We need a seal where each landing leg's socket leaves the plastic belly of a spraying drone. Take as datum the point where the leg's axis crosses the outside of the flat floor. The socket is 29 mm across there and leans 19° outward as it goes down. Its flange, about 31 mm wide, stands in the shell's opening: its lower edge is 8.5 mm above the floor and reaches 14.8 mm outboard of the datum, flush with the outside of the side wall. The shell's side wall would meet the floor's level 14.5 mm outboard of the datum; it leans out 2° going up, and the corner between them has a 7 mm radius.

The shell's opening is 37 mm wide, centred on the leg. It starts 34 mm inboard of the datum, runs out through that corner and ends 16.5 mm up the side. Pesticide spray, mud and sun reach this spot, and the socket shifts slightly at each landing. The shell and socket are already fitted when the seal goes on, before the leg. 4,000 a year.

The opening wraps round a corner, so a flat gasket won't close it. I make a skin that follows floor, radius and side wall, bonded to the outside of the shell. EPDM stands weather and water-based spray, and it stretches, which lets the socket move without tearing the bond.

The skin is 1.5 mm thick and laps the opening by 4 mm at its inboard end, on both sides and at the top, which is the bonding land. The hole for the socket has the socket's own shape and lean, but 5% smaller: about 27.5 mm on 29 mm. It grips by stretch and needs no clip.

At 14.8 mm outboard, the lower edge of the socket's flange would touch the skin from inside, with no gap for the socket's shift, and would chafe the rubber. I therefore ask the socket's designer to cut the flange's outboard end back by 1 mm, which leaves a gap of 1 mm. The model below draws the socket with this cut; the boot keeps its shape.

Compression moulding suits it. A core with the belly's shape forms the inside, so the boot lies flat on the shell without being forced round the corner. The outer corner radius grows to 8.5 mm to keep the thickness even.

The part in CadQuery (millimetres):

```python
"""Leg boot. It is bonded over the leg's opening in the lower shell, and is stretched over the socket.
x points outboard and z up. The origin lies in the leg's plane, at the drone's mid-width and 40 above the floor;
the datum, where the leg's axis crosses the floor's outside, is at x = 121.1, y = 0, z = -40."""

import math
import cadquery as cq

ARM_Z = 476
BODY_X = 137
BODY_EDGE = 7
BODY_DRAFT = 2
BELLY = 40
BOOT_T = 1.5
LEG_WINDOW, BOOT_LAP, BOOT_STRETCH = (29, 18.5), 4, 0.05  # the window reaches inboard of the leg and to each side
PLATE_T = 2
CLAMP_H = 22.5
SKID_X = 265
FOAM_D = 36
LEG_Y = 62
LEG_LEAN = 19
SKID_Z = FOAM_D / 2
LEG_RISE = ARM_Z - CLAMP_H - PLATE_T - SKID_Z
LEG_TOP_X = SKID_X - LEG_RISE * math.tan(math.radians(LEG_LEAN))
LEG_SOCKET_L, LEG_SOCKET_D, LEG_BOLT = 46, 29, 32


def rise(angle):
    return math.tan(math.radians(angle))


def facing_down(z):
    """A workplane at height z that faces down."""
    return cq.Workplane(cq.Plane((0, 0, z), (1, 0, 0), (0, 0, -1)))


BOOT_TOP = BOOT_LAP - CLAMP_H - 1


def belly(skin=0.0):
    return (
        facing_down(0)
        .rect(2 * (BODY_X + skin), 2 * LEG_Y)
        .extrude(BELLY + skin, taper=BODY_DRAFT)
        .faces("<Z")
        .edges()
        .fillet(BODY_EDGE + skin)
    )


def leg_socket():
    """The socket's outside below its flange, along the leg, from where its axis meets the lower plate."""
    top = 8
    length = top + LEG_SOCKET_L
    radius = (LEG_SOCKET_D + 0.8) / 2
    barrel = cq.Workplane(
        obj=cq.Solid.makeCone(radius, radius - length * rise(1), length, cq.Vector(0, 0, top), cq.Vector(0, 0, -1))
    )
    # flats for the cross bolt and its nut
    flats = (
        facing_down(top)
        .placeSketch(cq.Sketch().rect(9, LEG_SOCKET_D + 1).vertices().fillet(1))
        .extrude(top + LEG_BOLT + 6, taper=1)
    )
    return barrel.union(flats)


inboard, half = (size + BOOT_LAP for size in LEG_WINDOW)
x0, x1 = LEG_TOP_X - inboard, BODY_X + 20
window = (
    cq.Workplane("XY", origin=((x0 + x1) / 2, 0, -BELLY - 5))
    .rect(x1 - x0, 2 * half)
    .extrude(BOOT_TOP + BELLY + 5)
    .edges("|Z")
    .fillet(5)
)
socket = (
    cq.Workplane(obj=leg_socket().val().scale(1 - BOOT_STRETCH))
    .rotate((0, 0, 0), (0, 1, 0), -LEG_LEAN)
    .translate((LEG_TOP_X, 0, -CLAMP_H - PLATE_T))
)
boot = belly(BOOT_T).intersect(window).cut(belly()).cut(socket)

result = boot
```
